This cup closes the underside of a toy quadcopter's rotor drive and carries a hanging lamp cover. Datum: the rotor axis, at the flat underside of the arm end; x points outward, depths are downward, mm.

- Arm end: 26.1 across. Four pegs, 1.4 at the root, stand 11.5 from the axis at ±62 and ±135 degrees.
- Screws of 1.4 x 8 go up at radius 10.1, at 0 and ±99 degrees. At ±99 they need at least 6 above the cup.
- A propeller guard's tongue, 1.4 thick and 44 degrees wide, lies under the arm at 0 degrees.
- Inside: a 14 mm gear at depths 11.5 to 13.5, its shaft's head down to 14.9, and a motor housing 9.2 across at x -8.1, with a 3.5 mm pinion under it down to 14.5.
- The motor needs air; two 0.6 mm lamp wires must stay off the gear.
- The lamp cover has an inner bead 14.66 across, 0.7 below its mouth, and weighs under 2 g.
- 400,000 a year.

The cup carries almost no load, so mass rules: injection-moulded PP, 0.7 mm thick. It is 26 mm across at the top and steps in toward a floor 17 mm down, with a lobe round the motor housing. The pegs stand 0.1 mm inside its wall and centre it.

The screws sit in deep wells with 0.7 mm seats close under the arm. An 8 mm screw therefore keeps 7.3 mm above the cup, where a seat at the cup's floor would leave it far too short. The seat at 0 degrees lies 1.4 mm lower, and the rim is cut away there for the guard's tongue.

The middle of the floor is open and ends in a short spigot. Four barbs on it stand 0.3 mm over the lamp cover's bead, so the cover snaps on and PP needs no glue. Windows above the barbs let blades of the mould's core form them without slides. Beside each of two wells is a 1 mm slot, one of which grips the lamp wires, and four vents let air through.

The model, in CadQuery:

```python
"""Lower pod. z points up, and the arm end's flat underside lies at z = -5."""

import math
import cadquery as cq

PP_WALL = 0.7
TRAY_H = 5
CLEAR_D = 1.6
WELL_D = 3.2
POD_R = 13.2
LOBE_X = -9.4
LOBE_R = 5.9
CUP_STEP, CUP_BOTTOM, CUP_BAND_R = -14, -22, 12.2
CUP_VENTS, CUP_VENT_W = (55, -55, 138, -138), 2
POD_SCREW_R, POD_SCREWS = 10.1, (99, -99)  # through pod, lower shell and carrier into the upper shell
POD_GRIP = (10.2, 2.95)  # a slot beside a screw well keeps the lamp's pair off the gear
BEAD_R, BEAD, BEAD_Z, SPIGOT_L = 7.33, 0.3, -0.7, 2.4  # the tip's bead snaps over barbs on the pod
BEAD_RAMP = 40  # from the axis: the slope of the barbs' upper faces, which matches the back of the lamp cover's bead
TIP_BARBS, TIP_BARB_ARC = (50, -50, 140, -140), 24
TONGUE_T = 1.4
TONGUE_ARC = 44
GRIP_W = 1  # the slots that grip leads


def slope(degrees):
    return math.tan(math.radians(degrees))


def polar(r, degrees):
    return r * math.cos(math.radians(degrees)), r * math.sin(math.radians(degrees))


def turn(body, degrees):
    return body.rotate((0, 0, 0), (0, 0, 1), degrees)


def post(d, root, end, draft=0.6):
    """A round boss or core pin on the z axis, d across at its end and wider toward its root."""
    length = abs(end - root)
    cone = cq.Solid.makeCone(d / 2 + length * slope(draft), d / 2, length, cq.Vector(0, 0, root), cq.Vector(0, 0, end - root))
    return cq.Workplane(obj=cone)


def fin(length, width, root, end, draft=0.6):
    """A rib or slot about the z axis, length x width at its end and larger toward its root."""
    high = abs(end - root)
    return (
        cq.Workplane(cq.Plane(origin=(0, 0, root), xDir=(1, 0, 0), normal=(0, 0, end - root)))
        .rect(length + 2 * high * slope(draft), width + 2 * high * slope(draft))
        .extrude(high, taper=draft)
    )


def cup_body(inset=0):
    """The lower pod: a stepped cup with the motor's lobe, three screw wells and the spigot for the lamp tip."""
    top_r, bottom = POD_R - 0.2 - inset, CUP_BOTTOM + 1.1 * inset
    lobe_r = LOBE_R + 0.1 - inset
    lobe_start = LOBE_X / 2 - 1.5  # the middle of the slot
    lobe = (
        cq.Workplane("XY", origin=(0, 0, -TRAY_H))
        .center(lobe_start, 0)
        .slot2D(2 * (lobe_start - LOBE_X) + 2 * lobe_r, 2 * lobe_r)
        .extrude(bottom + TRAY_H, taper=1)
        .edges("<Z")
        .fillet(1.3 - inset)
    )
    step, band = CUP_STEP + inset, CUP_BAND_R - inset
    body = (
        cq.Workplane("XZ")
        .polyline([(0, -TRAY_H), (0, bottom), (band - 0.25, bottom), (band, step), (top_r - 0.2, step + 0.4), (top_r, -TRAY_H)])
        .close()
        .revolve(360, (0, 0, 0), (0, 1, 0))
        .edges("<Z")
        .fillet(1.3 - inset)
        .union(lobe)
        .union(post(2 * (BEAD_R - 0.05 - inset), bottom + 0.2, CUP_BOTTOM - SPIGOT_L, 0.5))
    )
    for angle in (0, *POD_SCREWS):
        seat = -TRAY_H - PP_WALL - (TONGUE_T if angle == 0 else 0)
        well = post(WELL_D + 2 * inset, CUP_BOTTOM - 3 * (inset > 0), seat + inset, 0.5).translate((POD_SCREW_R, 0, 0))
        mouth = fin(4, WELL_D - 0.2 + 2 * inset, CUP_BOTTOM, CUP_STEP + inset, 0.5).translate((POD_SCREW_R + 2, 0, 0))
        body = body.cut(turn(well, angle)).cut(turn(mouth, angle))
    return body


def sector(inner, outer, bottom, top, arc):
    """Part of a ring about z, to both sides of +x."""
    ring = (
        cq.Workplane("XZ")
        .polyline([(inner, bottom), (outer, bottom), (outer, top), (inner, top)])
        .close()
        .revolve(arc, (0, 0, 0), (0, 1, 0))
    )
    return turn(ring, -arc / 2)


def make_lower_pod():
    catch = BEAD_Z - 0.03
    crest = catch - BEAD / slope(BEAD_RAMP)
    barb = (
        cq.Workplane("XZ")
        .polyline([(BEAD_R - 0.3, catch), (BEAD_R, catch), (BEAD_R + BEAD, crest), (BEAD_R + BEAD, crest - 0.3), (BEAD_R - 0.3, 0.1 - SPIGOT_L)])
        .close()
        .revolve(TIP_BARB_ARC, (0, 0, 0), (0, 1, 0))
        .translate((0, 0, CUP_BOTTOM))
    )
    barb = turn(barb, -TIP_BARB_ARC / 2)
    barb_gap = sector(BEAD_R, BEAD_R + 1.05, CUP_BOTTOM - 0.1, CUP_BOTTOM + 1, TIP_BARB_ARC + 6)

    cup = cup_body().cut(cup_body(PP_WALL))

    grip_limit = cup_body(PP_WALL / 4)
    for angle in POD_SCREWS:
        y = math.copysign(POD_GRIP[1] + (GRIP_W + PP_WALL) / 2 + 0.05, angle)
        grip = fin(3, PP_WALL, CUP_BOTTOM, CUP_STEP - 1.5).translate((POD_GRIP[0], y, 0))
        cup = cup.union(turn(grip, angle).intersect(grip_limit))

    for angle in TIP_BARBS:
        cup = cup.union(turn(barb, angle))
    for angle in TIP_BARBS:
        cup = cup.cut(turn(barb_gap, angle))

    vent = fin(2.2, CUP_VENT_W, CUP_BOTTOM - 1, CUP_STEP - 1.5, 3.5).translate((CUP_BAND_R - 0.5, 0, 0))
    for angle in CUP_VENTS:
        cup = cup.cut(turn(vent, angle))

    cup = cup.cut(sector(7, POD_R + 1, -TRAY_H - TONGUE_T, 0, TONGUE_ARC + 2))  # for the guard's tongue
    screw_holes = (
        cq.Workplane("XY")
        .pushPoints([polar(POD_SCREW_R, angle) for angle in (0, *POD_SCREWS)])
        .circle(CLEAR_D / 2)
        .extrude(-9)
    )
    return cup.cut(screw_holes)


result = make_lower_pod()
```
